Spilled coolant must not reach the display or the switches of a benchtop chiller. This part is the outer skin of the control face: users read the display through it and press five switches under it.

Datum: a point on the face's centre line, in the top plane of the adhesive spacer that carries the part; x right, y up.
- Recess at this level: 122.6 mm wide, straight at the top at y = 34.4, arched below from y = -39.4 at the sides to -49.5 in the middle.
- Display window: 64.5 × 42.5 mm, centred at y = 2.5.
- Switch stems: at y = -32 and x = 0, ±14.2 and ±28.4. Their tips stand 0.15 mm above the datum plane and travel 0.25 mm.
- Round the stems the spacer has a slot, 75.8 × 19 mm. Under it a sheet, its top 0.25 mm below the datum, has an 11.6 mm hole at each stem; the solid floor is 0.5 mm below the datum.
- Keys must be found by touch, and must not press on the stems at rest.
- Wiped with wet cloths. 1,000 a year.

An unbroken film is the surest seal, so display and keys share one sheet of clear PET, 0.28 mm thick. The five keys are embossed hot over a plate, then the outline is trimmed to 121 mm wide.

Each key is a flat-topped pillow, 11.4 mm across at its foot and raised 0.3 mm. That rise can be felt. It also lifts the film's underside 0.15 mm clear of the stem, so no switch is loaded at rest.

A full press is 0.15 mm of play plus 0.25 mm of switch travel, 0.4 mm in all. The key's rim cannot sink as far: the film runs on past it, and 0.1 mm further out meets the edge of the 11.6 mm hole, 0.25 mm down. The key's top must dish for the other 0.15 mm. A disc of this film on that edge (PET, E about 4 GPa) does so under 0.8 N at its middle if its edge can tilt, and 1.9 N if it cannot, so the switch still gets its full travel.

Round every outer edge of the key row 3.8 mm of film is free over the spacer's slot. It bends there, so the key itself need not stretch. I expect about 3 N per press, to be tested.

The part in FreeCAD (millimetres):

```python
"""Membrane. One unbroken film over display and switches, with the keys embossed in it."""

from math import cos, radians, sin, sqrt

import FreeCAD as App
import Part
from FreeCAD import Vector

BEZEL_H = 4.5
WELL_HALF, WELL_CORNER, WELL_CROWN, WELL_R = 61.5, 38.5, 48.7, 2
FACE_TILT = 8
FACE_DEPTH = 6
FACE_TOP = 34
WELL_V = -(FACE_DEPTH + BEZEL_H) * sin(radians(FACE_TILT))  # centres the well's mouth in the rim
KEY_D, KEY_PITCH, KEY_V = 11.4, 14.2, -32
KEYS = [(k * KEY_PITCH, KEY_V) for k in range(-2, 3)]
FILM_T = 0.28
KEY_RISE = 0.3


def barrel(thick, grow, half, corner, crown, r):
    """Straight sides with an arched top and bottom: the bezel's well, grown all round."""
    arch = (half ** 2 + (crown - corner) ** 2) / (2 * (crown - corner))
    u = half + grow
    v = crown - arch + sqrt((arch + grow) ** 2 - u ** 2)
    edges = []
    for s in (1, -1):
        edges.append(Part.LineSegment(Vector(s * u, -s * v, 0), Vector(s * u, s * v, 0)).toShape())
        edges.append(Part.Arc(Vector(s * u, s * v, 0),
                              Vector(0, s * (crown + grow), 0),
                              Vector(-s * u, s * v, 0)).toShape())
    solid = Part.Face(Part.Wire(edges)).extrude(Vector(0, 0, thick))
    uprights = [e for e in solid.Edges if e.BoundBox.ZLength > thick / 2]
    return solid.makeFillet(r + grow, uprights)


def face_sheet(thick):
    lean = cos(radians(FACE_TILT))
    sheet = barrel(thick, -1, WELL_HALF, WELL_CORNER * lean, WELL_CROWN * lean, WELL_R)
    sheet = sheet.translated(Vector(0, WELL_V, 0))
    beyond = Part.makeBox(2 * WELL_HALF, WELL_CROWN, thick + 2, Vector(-WELL_HALF, FACE_TOP - 0.4, -1))
    return sheet.cut(beyond)


def pillows(z):
    return [Part.makeCone(KEY_D / 2, KEY_D / 2 - KEY_RISE, KEY_RISE, Vector(x, y, z)) for x, y in KEYS]


part = face_sheet(FILM_T)
part = part.multiFuse(pillows(FILM_T)).removeSplitter()
part = part.cut(Part.makeCompound(pillows(0)))

result = part
Part.show(result)
```
